In a robot's elbow joint, the output's angle must be read behind the motor, and cables must pass through the middle; one part does both, 600 times a year. Heights count from the output seam toward the motor: the output flange has a 26 mm bore from −9 to −6 mm and a flat face at −9; from −5.5 to 85 mm the part runs inside a 26 mm bore that spins at up to 2,525 rpm; a ball bearing of 25 mm bore sits at 85.5 to 89.5 mm. The sensor's hub, also of 25 mm bore, stops on the part's end at 101.6 ± 0.05 mm and is clocked by a set screw at 99.9 mm, and a clip-on cable bushing for a 21 × 25 mm tube end snaps onto the front, its bead 1.1 to 2.2 mm from the end. The loads are only bearing drag and the tug of the cables.

Little force acts here; what counts is that the far end runs true and stands at the right height. The part is turned from C45 precision tube, with the 21 mm bore that the bushing asks for and a wall of about 2 mm.

A head of 33 mm stops on the flange's face and is the datum for the length. Behind it a 25.94 mm seat leaves 0.06 mm in the flange's bore for adhesive, which can cure while the tail sits in its bearing, so the tube sets true.

Through the motor the outside is 25.2 mm, which leaves 0.4 mm all round to the spinning bore. Only the last 18 mm are ground, to 24.99 mm, for bearing and sensor hub. A flat 0.3 mm deep and 3.5 mm long takes the set screw, so the hub goes back at the same angle after service. A 24 mm groove near the front holds the bushing's bead.

CAD program (FreeCAD, mm):

```python
"""Elbow output tube."""

import math

import FreeCAD as App
import Part
from FreeCAD import Vector

EDGE = 0.3  # lead-in chamfer of turned pieces
BOND = 0.06
BEARING_FIT = 0.01

# Main spindle
cable_bore = 21
tube = 25
front = (6707, 35, 44, 5)  # bearing: number, bore, outside, width
inner_seal = (30, 37, 4)  # shaft, outside, width

SEAL_WIDTH = 4
PLATE_WEB = 1.5
BACK_WALL = 7
FLAT_DEPTH = 0.3
FLAT_LENGTH = 3.5
SHAFT_TAIL = 8
HUB_THICK = 5.5
HUB_LIP = 1
CODE_RING = 2
READ_GAP = 1.5
PILLAR = 15
BOARD_THICK = 1.6
TUBE_HEAD = 1.5
GROMMET_GRIP = 2.5
GROMMET_GROOVE = (1.1, 2.2)

# Elbow
neck = 9
spline_z = -2
gear_z = 32
stack = 16
end_turn = 4.5

bearing_z = gear_z + SEAL_WIDTH + PLATE_WEB
rotor_z = bearing_z + front[3]
stack_z = rotor_z + 1 + end_turn
wall_z = stack_z + stack + end_turn + 1.5
back_z = wall_z + BACK_WALL
seal_floor = spline_z - inner_seal[2]
board_top = back_z + PILLAR + BOARD_THICK
encoder_z = board_top + READ_GAP
tube_end = encoder_z + CODE_RING + HUB_THICK - HUB_LIP
tube_nose = -neck - TUBE_HEAD - GROMMET_GRIP


def eased(loop):
    """A half section, (diameter, z) counter-clockwise, with a lead-in on each square outer corner."""
    out = []
    for before, here, after in zip(loop[-1:] + loop[:-1], loop, loop[1:] + loop[:1]):
        a = ((here[0] - before[0]) / 2, here[1] - before[1])
        b = ((after[0] - here[0]) / 2, after[1] - here[1])
        la, lb = math.hypot(*a), math.hypot(*b)
        if a[0] * b[1] - a[1] * b[0] > 0.999 * la * lb and min(la, lb) > 2.6 * EDGE:
            out += [(here[0] - 2 * EDGE * a[0] / la, here[1] - EDGE * a[1] / la),
                    (here[0] + 2 * EDGE * b[0] / lb, here[1] + EDGE * b[1] / lb)]
        else:
            out.append(here)
    return out


def turned(loop):
    points = [Vector(d / 2, 0, z) for d, z in loop]
    half_section = Part.Face(Part.makePolygon(points + points[:1]))
    return half_section.revolve(Vector(0, 0, 0), Vector(0, 0, 1), 360)


def ring(bore, outside, z0, z1):
    return turned([(bore, z0), (outside, z0), (outside, z1), (bore, z1)])


# Where the output tube's ground journal for tail bearing and encoder hub begins.
journal_z = back_z + SHAFT_TAIL - 1.5

run, journal, seat, head = tube + 0.2, tube - BEARING_FIT, tube + 1 - BOND, tube + 8
output_tube_loop = eased([
    (cable_bore, tube_nose), (tube, tube_nose), (tube, -neck - TUBE_HEAD), (head, -neck - TUBE_HEAD), (head, -neck),
    (seat, -neck), (seat, seal_floor), (run, seal_floor), (run, journal_z - 1), (journal, journal_z),
    (journal, tube_end), (cable_bore, tube_end)])

# For the bead of the grommet: diameter, from, to.
groove, z0, z1 = tube - 1, tube_nose + GROMMET_GROOVE[0], tube_nose + GROMMET_GROOVE[1]

flat_r = tube / 2 - FLAT_DEPTH

part = turned(output_tube_loop)
part = part.cut(ring(groove, tube + 1, z0, z1))
part = part.cut(Part.makeBox(2, tube, 2 * FLAT_LENGTH, Vector(flat_r, -tube / 2, tube_end - FLAT_LENGTH)))

result = part.removeSplitter()
Part.show(result)
```
